- Insulates a block of sixteen battery cells, at up to 934 V, from its earthed steel case. Bare metal needs 8 mm through air and 14 mm along surfaces.
- Datum: the block's middle, on the case's floor.
- The block is 332 wide; steel straps round it reach x = ±173. The case's walls are at x = ±217.
- End plates stand at both ends, their faces at y = ±210.4. Up to z = 13.5 they are cut back by 14 mm.
- Live bars on top reach z = 123.9; the lid's underside is at z = 130.3. At the front, bars that reach only z = 120.8 run on to y = -268 between x = -172 and 50.
- The cells, 32 kg with bases of 160 × 50 mm, are held down through this part against a 25.5 g shock.
- The bars are welded on before the block is lowered into the case.
- Gas from a burst cell must get out at the ends.
- 48,000 a year.

The live bars come within 6.4 mm of the lid, less than the 8 mm that air alone would need. An unbroken sheet has to lie between them.

I use 0.5 mm flame-retardant polycarbonate film, cut on a steel-rule die and folded hot. One piece forms floor, walls and cover: the cells are bonded to the open film, which is then wrapped round them. Its flap laps the left wall by 18 mm, so the path through the seam exceeds 14 mm.

The walls are 418.8 mm long and fit between the end plates. The floor runs on 13 mm at each end, into the plates' cut-back feet, and so covers the steel beside the lowest edges of the cells. A tongue on the cover reaches forward over the front bars. It ends 2 mm short of their front faces, but these bars lie 130.3 - 120.8 = 9.5 mm under the lid, where air alone is enough. Both ends stay open for gas.

The film also passes the shock load on to the floor's adhesive. That is 32 × 25.5 × 9.81 = 8.0 kN over 16 × 160 × 50 mm², only 0.06 MPa.

The part in FreeCAD (millimetres):

```python
"""Liner. The cells are bonded onto the open film, which is then wrapped round them: floor, walls between the end plates, and a cover whose flap laps the left wall.
Its floor runs on under the plates, and its tongue lies between the end bars and the lid. Both ends stay open for vent gas."""

import math

import FreeCAD as App
import Part
from FreeCAD import Vector

MINUS_X = -160
CELL_T = 50
ROW_CELLS = 8
LINER_T = 0.5
CELL_GAP = 2.2
CELL_PITCH = CELL_T + CELL_GAP
STACK_L = ROW_CELLS * CELL_PITCH + CELL_GAP + 2 * LINER_T
STACK_Y = 308
FILM_R = 1
END_BAR_W = 24
END_BAR_DROP_Y = 42
LINER_W, LINER_H, LINER_L, LINER_WALL_L, LINER_TUCK = 368, 129, STACK_L + 26, STACK_L - 2, 20
APRON_X = 54


def rounded(points, radii):
    """A flat face through the points, with a radius at each corner (0 keeps it sharp)."""
    corners = []
    for before, p, after, r in zip(points[-1:] + points[:-1], points, points[1:] + points[:1], radii):
        a, b = (before - p).normalize(), (after - p).normalize()
        angle = a.getAngle(b) / 2
        reach = r / math.tan(angle)
        middle = p + (a + b).normalize() * (r / math.sin(angle) - r)
        corners.append((p + a * reach, middle, p + b * reach, r))
    edges = []
    for (start, middle, end, r), following in zip(corners, corners[1:] + corners[:1]):
        if r:
            edges.append(Part.Arc(start, middle, end).toShape())
        edges.append(Part.LineSegment(end, following[0]).toShape())
    return Part.Face(Part.Wire(edges))


def folded(points, t, r):
    """The section of a sheet: one face follows the points, the metal lies to their left, bends have the inside radius r."""
    path = [Vector(x, 0, z) for x, z in points]
    ways = [(b - a).normalize() for a, b in zip(path, path[1:])]
    lefts = [Vector(-w.z, 0, w.x) for w in ways]
    other = [p + (a + b) * (t / (1 + a.dot(b))) for p, a, b in zip(path, [lefts[0], *lefts], [*lefts, lefts[-1]])]
    path_radii = [r + t if left.dot(way) > 0 else r for left, way in zip(lefts, ways[1:])]
    other_radii = [2 * r + t - radius for radius in path_radii]
    return rounded(path + other[::-1], [0, *path_radii, 0, 0, *other_radii[::-1], 0])


def block(x, y, z, radii):
    """A box between two values on each axis, with a radius at each upright edge."""
    corners = [Vector(x[0], y[0], z[0]), Vector(x[1], y[0], z[0]), Vector(x[1], y[1], z[0]), Vector(x[0], y[1], z[0])]
    return rounded(corners, radii).extrude(Vector(0, 0, z[1] - z[0]))


half, flap, flat = LINER_W / 2, LINER_W / 2 + 2 * LINER_T, LINER_W - 4 * (FILM_R + LINER_T)

section = folded([(-half, LINER_H - 2), (-half, 0), (half, 0), (half, LINER_H), (-flap, LINER_H), (-flap, LINER_H - LINER_TUCK)], LINER_T, FILM_R)
piece = section.translated(Vector(0, -LINER_WALL_L / 2, 0)).extrude(Vector(0, LINER_WALL_L, 0))

sheets = [
    block((-flat / 2, flat / 2), (-LINER_L / 2, LINER_L / 2), (z, z + LINER_T), (4, 4, 4, 4))
    for z in (0, LINER_H - LINER_T)
]
tongue = block((MINUS_X - END_BAR_W / 2, APRON_X), (END_BAR_DROP_Y - STACK_Y, -LINER_L / 2), (LINER_H - LINER_T, LINER_H), (4, 4, 0, 0))

result = piece.multiFuse([*sheets, tongue]).removeSplitter()
Part.show(result)
```
